Wires and air tubes in a bundle about 15 mm across pass through a hollow shaft that spins at up to 3750 rpm in a robot's forearm. Keep the two apart. From a seat face in the forearm, a 20 mm bore runs 6 mm forward through the wall; rearward, the shaft's 21 mm bore ends 63 mm behind the face. Round the seat is a 37 mm recess, in which a wave washer presses forward from a bearing. The bundle must be tied down just ahead of the wall, and it twists 190° each way at the rear. We need 400 a year.

Only half a millimetre separates a 20 mm tube from the spinning bore, and the bundle inside needs all the room it can get. I turn the tube from acetal rod with a 17 mm bore. The 1.5 mm wall is smooth to the wires, and would not score the shaft if they touched.

It reaches 64 mm behind the seat, 1 mm past the shaft's end, so no wire can meet a moving edge. The rear mouth opens to 19 mm, because the twisting bundle leaves there.

The front end is 20.08 mm and presses into the wall's bore. A collar 36.5 mm across and 1.5 mm thick sits in the recess, where the wave washer holds it down, so the tube does not depend on the press fit alone. Ahead of the wall half the tube is milled away. The tongue that remains takes a cable tie, and its edges are tumbled round.

The part in CadQuery (millimetres):

```python
"""J4 cable tube. Its collar lies on z = 0, the seat face, held down by the wave washer; its rear mouth is belled. +z looks forward; REAR below only names the x axis, which looks up in the forearm."""

import cadquery as cq

RIGHT = cq.Vector(0, 1, 0)
REAR = cq.Vector(1, 0, 0)
BUSH_PRESS = 0.08
B6805_OD = 37
outside, bore, end, free, pressed = 20, 17, 20, 64, 6  # end: the pressed end's diameter; then the two lengths
TUBE_COLLAR, TONGUE = 1.5, 5  # the harness is tied to the tongue at its front end

# A round piece along z, from its steps outside and inside.
tube = (
    cq.Workplane("XZ")
    .polyline([
        (outside / 2, -free),
        (outside / 2, -TUBE_COLLAR),
        ((B6805_OD - 0.5) / 2, -TUBE_COLLAR),
        ((B6805_OD - 0.5) / 2, 0),
        ((end + BUSH_PRESS) / 2, 0),
        ((end + BUSH_PRESS) / 2, pressed),
        ((end - 0.2) / 2, pressed + TONGUE),
        (bore / 2, pressed + TONGUE),
        (bore / 2, 4 - free),
        ((bore + 2) / 2, -free),
    ])
    .close()
    .revolve(360, (0, 0), (0, 1))
)

# A rectangular recess with its floor at the point.
pocket = (
    cq.Workplane(cq.Plane(origin=(0, 0, pressed + 5.5), xDir=RIGHT, normal=REAR))
    .rect(30, 10)
    .extrude(outside / 2 + 0.5)
)

result = tube.cut(pocket)
```
